Design the post that lifts a sloping tray above the side arm of a robot's stand. The arm is a horizontal steel tube, 40 mm wide and 80 mm high with 6 mm corners, and its end is cut at 45° to meet the post. Straight above the point where the two centre lines cross, 325 mm up, lies the middle of the underside of a 110 × 160 × 8 mm steel plate that carries the tray. The plate tilts 45° and faces back along the arm. Someone may lean on the tray with 300 N, 131 mm outside the post's centre line. The post works indoors, 1,000 are made a year, and it is never taken off the arm.

Since the post stays on the arm for good, it can be welded, and mild steel tube of the arm's own 40 × 80 section makes the mitre close all round. No cap or gusset is needed at the corner.

Two saw cuts make the whole part. The lower one, at 45°, meets the arm; the upper one, at 45° the other way, is the seat for the plate. The 80 mm side lies in the plane of the arm, so the sloping seat is 40 × 113 mm and supports the plate along most of its 160 mm. The outer face comes out 405 mm long and the inner one 245.

Strength isn't critical: the lean gives 300 × 0.131 = 39 N m, or 3 MPa in a section with a 3 mm wall. The wall is there for welding and for knocks.

The part in CadQuery (millimetres):

```python
"""Upright."""

import math

import cadquery as cq

PEDESTAL = 1100
RAIL = (40, 80)
RAIL_WALL = 3
RAIL_CORNER = 6
RAIL_Z = PEDESTAL - 245
TRAY_TILT = 45
TRAY_Z = PEDESTAL + 80


def box_section(width, height, wall, corner, bottom, top):
    plane = cq.Workplane("XY", origin=(0, 0, bottom))
    outer = plane.rect(width, height).extrude(top - bottom).edges("|Z").fillet(corner)
    inner = (
        plane.rect(width - 2 * wall, height - 2 * wall)
        .extrude(top - bottom)
        .edges("|Z")
        .fillet(corner - wall)
    )
    return outer.cut(inner)


length = TRAY_Z - RAIL_Z
start = 45
end = -TRAY_TILT

# side view of the mitred rail, wider than the section
reach = RAIL[1]
start_rise = reach * math.tan(math.radians(start))
end_rise = reach * math.tan(math.radians(end))
mitres = (
    cq.Workplane("YZ")
    .polyline(
        [
            (-reach, -start_rise),
            (reach, start_rise),
            (reach, length + end_rise),
            (-reach, length - end_rise),
        ]
    )
    .close()
    .extrude(RAIL[0], both=True)
)

rail = box_section(*RAIL, RAIL_WALL, RAIL_CORNER, -RAIL[1], length + RAIL[1]).intersect(mitres)

result = rail
```
